This piece closes the top of an electrical cabinet on a welding vehicle.

The cabinet is 1,670 mm wide and 478 mm deep outside. Its back, sides and front frame are 2 mm steel sheet, and all end at one level. Take that level as zero. The new piece meets those four edges all round, flush with the outside.

A cooler circulates air inside, so the joint must keep grinding dust out. The operator leaves a 1.3 kg teach pendant and its coiled cable on top: call it 30 N, anywhere. Spatter falls on it. Nobody stands on it, and nothing is mounted through it.

One per vehicle, 12 a year.

A flat sheet laid on the four edges would be limp along its 1,670 mm sides and would warp as it was welded. I turn all four sides down by 35 mm instead. The flanges stiffen the edges and stand directly on the cabinet's walls, flush outside, so one seam all round joins and seals them.

The sheet is 2 mm DC01, the same thickness as the walls, which makes that seam easy to weld evenly. It weighs about 15 kg. With its edges taken as merely supported, the sheet sags about 0.7 mm under its own weight, and 30 N in the middle adds about 0.8 mm, which does no harm.

Laser cutting and four bends need no tool of their own, which suits 12 a year. The brake leaves the corners open; they are welded shut and ground before painting. There are no holes, so nothing else needs sealing.

The part in build123d (millimetres):

```python
"""Cabinet roof. Its top is at z = 0, so the edges of the cabinet's walls, the brief's zero, lie at z = -35. x runs from the back to the front."""

import math
from functools import cache
from build123d import *

CAB_BACK = 990
CAB_FRONT = 1468
CAB_Y = 835
CAB_ROOF = 35
CAB_SHEET = 2


def outline(corners):
    """A face through corners (x, y) or (x, y, radius)."""
    corners = [c for k, c in enumerate(corners) if math.dist(c[:2], corners[k - 1][:2]) > 1e-6]
    spots, runs = [Vector(c[0], c[1]) for c in corners], []
    for k, c in enumerate(corners):
        here = spots[k]
        back, on = (spots[k - 1] - here).normalized(), (spots[(k + 1) % len(spots)] - here).normalized()
        r, half = (c[2] if len(c) > 2 else 0), math.radians(back.get_angle(on)) / 2
        reach = r / math.tan(half) if r else 0
        runs.append((here + back * reach, here + (back + on).normalized() * (r / math.sin(half) - r) if r else None, here + on * reach))
    edges = []
    for (a, mid, b), (following, _, _) in zip(runs, runs[1:] + runs[:1]):
        if mid is not None:
            edges.append(Edge.make_three_point_arc(a, mid, b))
        if (following - b).length > 1e-6:
            edges.append(Edge.make_line(b, following))
    return Face(Wire(edges))


def shifted(points, by, closed=False):
    """The line through points, moved to its left; by is one distance, or one for each side."""
    spots, count = [Vector(p[0], p[1]) for p in points], len(points)
    sides = count if closed else count - 1
    ways = [(spots[(k + 1) % count] - spots[k]).normalized() for k in range(sides)]
    bys, out = by if isinstance(by, list) else [by] * sides, []
    for k, spot in enumerate(spots):
        i, j = ((k - 1) % sides, k) if closed else (max(k - 1, 0), min(k, sides - 1))
        a, b = ways[i], ways[j]
        turn = a.cross(b).Z
        new = spot + (b * bys[i] - a * bys[j]) / turn if abs(turn) > 1e-9 else spot + Vector(-a.Y, a.X) * bys[i]
        out.append((new.X, new.Y, turn))
    return out


def prism(corners, z0, z1, on=Plane.XY, mode=Mode.ADD):
    extrude(on.offset(z0) * outline(corners), z1 - z0, dir=on.z_dir, mode=mode)


def bent(points, t, z0, z1, on=Plane.XY, r=None):
    """A strip of sheet, t thick to the left of points, with inside bend radius r."""
    r, other = r or t, shifted(points, t)
    radii = [(0, 0) if k in (0, len(points) - 1) else (r + t, r) if o[2] > 0 else (r, r + t) for k, o in enumerate(other)]
    prism([(*p, a) for p, (a, _) in zip(points, radii)] + [(*o[:2], b) for o, (_, b) in zip(other, radii)][::-1], z0, z1, on)


def tray(corners, t, heights, on=Plane.XY):
    """Sheet from z = -t to 0 inside the corners (counterclockwise), each side with a flange down (+) or up (-) of that outside height."""
    base = shifted(corners, [2 * t if h else 0 for h in heights], closed=True)
    prism([p[:2] for p in base], -t, 0, on)
    for k, h in enumerate(heights):
        if h:
            a, b = Vector(base[k][:2]), Vector(base[(k + 1) % len(base)][:2])
            way = (b - a).normalized()
            across = Plane(on.location * Plane(a, x_dir=(way.Y, -way.X, 0), z_dir=-way).location)
            line = [(2 * t, -h), (2 * t, 0), (0, 0)] if h > 0 else [(0, -t), (2 * t, -t), (2 * t, -h - t)]
            bent(line, t, 0.5 - (b - a).length, -0.5, across)


def rectangle(x0, x1, y0, y1):
    return [(x0, y0), (x1, y0), (x1, y1), (x0, y1)]


@cache
def make_cabinet_roof():
    with BuildPart() as roof:
        tray(rectangle(CAB_BACK, CAB_FRONT, -CAB_Y, CAB_Y), CAB_SHEET, [CAB_ROOF] * 4)
    return roof.part


result = make_cabinet_roof()
```
